The motor of a powered joint gets warm, and a child's hands and clothes are close to it. This part covers the motor's side and lets air through.

Zero is the inboard face of the gear housing's flange; heights run outward along the joint's axis.

- Flange: 95 mm across, 0 to 7 mm, with an M3 thread in its rim on two opposite sides, at 3.5 mm.
- Motor housing: 92 mm across, 7 to 39 mm.
- End cap: 90 mm across, from 39 to 63 mm. It comes off for service while your part stays on.
- Cable grommets, 13 mm across, leave the cap's rim at 53 mm and should lie on your part.

It carries no load beyond knocks. Disinfectant is used daily. Four per machine make 400 a year.

400 a year of one shape is enough for a small mould, so I choose ABS with half a degree of draft. The side walls are 2.3 mm.

The outside is a 100 mm square with 41 mm corners. Round the 92 mm housing, that leaves channels in the corners where air can pass. A round cover would sit tight on the motor. Two opposite faces have 21 vents each, only 4 mm wide to keep fingers out. Slides in the mould form them.

The corners are this round to keep fingers out at the cover's inboard edge, where each corner is open. With a 24 mm radius the gap beside the flange would be up to 11 mm wide, and a child's finger could reach the warm housing. The 41 mm radius leaves 3.9 mm beside the flange, and still over 5 mm round the housing for the air.

The cover ends at 46.5 mm, just where the grommets' lower edge lies. Its top has a 91.5 mm opening, so the cap passes with 0.75 mm all round and comes off alone.

Inside, the walls stand 0.2 mm off the flange and centre the cover on it. The two M3 holes are drilled after moulding, which saves two more slides.

The part in FreeCAD (millimetres):

```python
"""Drive cover. z runs outward along the joint's axis; the brief's zero, the flange's inboard face, lies at z = 22."""

import math

import FreeCAD as App
import Part
from FreeCAD import Vector

CLEAR = {3: 3.4, 4: 4.5, 5: 5.5, 6: 6.6, 8: 9.0, 10: 11.0, 12: 13.0}
DRAFT = 0.5  # degrees, on moulded pieces


def grid(us, vs):
    return [(u, v) for u in us for v in vs]


DRIVE_CAP_D = 90
COVER_W, COVER_R, COVER_Z, COVER_WALL, COVER_ROOF, COVER_SCREW_Z = 100, 41, (22, 68.5), 2.3, 66, 25.5  # corners so round leave no room for a finger beside the flange
VENT_D = 4
VENTS = grid([7.5 * k for k in range(-3, 4)], (33, 44, 55))


def outline(half, radius, z):
    """A closed wire round a square with rounded corners, centred on the z axis."""
    c = half - radius
    up = Vector(0, 0, 1)
    return Part.Wire([
        Part.makeCircle(radius, Vector(c, c, z), up, 0, 90),
        Part.makeLine(Vector(c, half, z), Vector(-c, half, z)),
        Part.makeCircle(radius, Vector(-c, c, z), up, 90, 180),
        Part.makeLine(Vector(-half, c, z), Vector(-half, -c, z)),
        Part.makeCircle(radius, Vector(-c, -c, z), up, 180, 270),
        Part.makeLine(Vector(-c, -half, z), Vector(c, -half, z)),
        Part.makeCircle(radius, Vector(c, -c, z), up, 270, 360),
        Part.makeLine(Vector(half, -c, z), Vector(half, c, z)),
    ])


def drafted_block(half, radius, start, end, rounding):
    """A rounded square block that narrows upward by DRAFT, its top edge filleted."""
    inset = (end - start) * math.tan(math.radians(DRAFT))
    block = Part.makeLoft([outline(half, radius, start), outline(half - inset, radius - inset, end)], True, True)
    return block.makeFillet(rounding, [e for e in block.Edges if e.CenterOfMass.z > end - 0.01])


def drive_cover_hollow():
    inner = COVER_W / 2 - COVER_WALL
    hollow = drafted_block(inner, COVER_R - COVER_WALL, COVER_Z[0], COVER_ROOF, 1)
    bore = Part.makeCylinder((DRIVE_CAP_D + 1.5) / 2, COVER_Z[1] - COVER_Z[0], Vector(0, 0, COVER_Z[0]))
    return hollow.fuse(bore).removeSplitter()


drilled = True

half = COVER_W / 2
part = drafted_block(half, COVER_R, COVER_Z[0], COVER_Z[1], 2)
part = part.cut(drive_cover_hollow())

holes = [Part.makeCylinder(VENT_D / 2, COVER_W, Vector(-half, y, z), Vector(1, 0, 0)) for y, z in VENTS]
if drilled:
    holes.append(Part.makeCylinder(CLEAR[3] / 2, COVER_W, Vector(0, -half, COVER_SCREW_Z), Vector(0, 1, 0)))
part = part.cut(holes)

result = part
Part.show(result)
```
